A brake behind an electric motor has an open gap all round, and this part must keep dust and splashes out of it. Heights count from the shield's braking face toward the magnet. The shield has a round seat of 108 mm from -3 to 0, inside a groove that is open out to 116 mm. The magnet has a 108 mm seat from 12.7 to 18.7, which ends at a 110 mm shoulder. In between, an armature 106 mm across moves 0.3 mm along the axis and up to 0.3 mm sideways, and must not be touched. As the linings wear, the magnet is moved up to 1.5 mm nearer. A fitter must be able to uncover the gap without tools. The air is warm and damp. 4,000 a year.

A plain stretched ring does the job and needs no fastening. It is pressed in a mould from EPDM, which stands warmth and damp well, and has the same thickness all over.

The bore is moulded at 106 mm for seats of 108 mm, a stretch of 2 mm, or 1.9 %. A bore of 107.4 mm would be stretched by only 0.6 mm, too little to keep dust and splashes out. EPDM grows about 0.015 % per degree more than steel, so 40 degrees of warming from the motor and brake use up the whole 0.6 mm, and a moulding tolerance of about 0.7 mm on the bore can do so even cold. Of the 2 mm, about 0.7 mm is left when both act together. That is still a light grip, enough against dust and splashes but not against water under pressure. It lets a fitter fold the band back by hand.

Unstretched, the bore is only as wide as the armature, but the seats hold the band 1 mm clear of it at both ends. Between them it draws in by a third to a half of a millimetre, which leaves at least 0.5 mm, still more than the side play.

The band is 20.5 mm long. It covers all 3 mm of the shield's seat and 4.8 mm of the magnet's. When the magnet has moved 1.5 mm nearer, the room between the end stops is 20.2 mm, so the band is pressed 0.3 mm lengthwise, which rubber takes. At 1.5 mm thick it fits easily in the shield's groove.

CAD program (CadQuery, mm):

```python
"""Dust band. Stretched over its seats on the shield and the magnet body, clear of the armature.

Heights count from the band's end in the shield's groove, 3 mm below the braking face, toward the magnet.
"""

import cadquery as cq

BAND_BORE = 106  # as moulded; the seats stretch it to 108
BAND_T = 1.5
BAND_L = 20.5

bore = BAND_BORE
outside = BAND_BORE + 2 * BAND_T
length = BAND_L

result = cq.Workplane("XY").circle(outside / 2).circle(bore / 2).extrude(length)
```
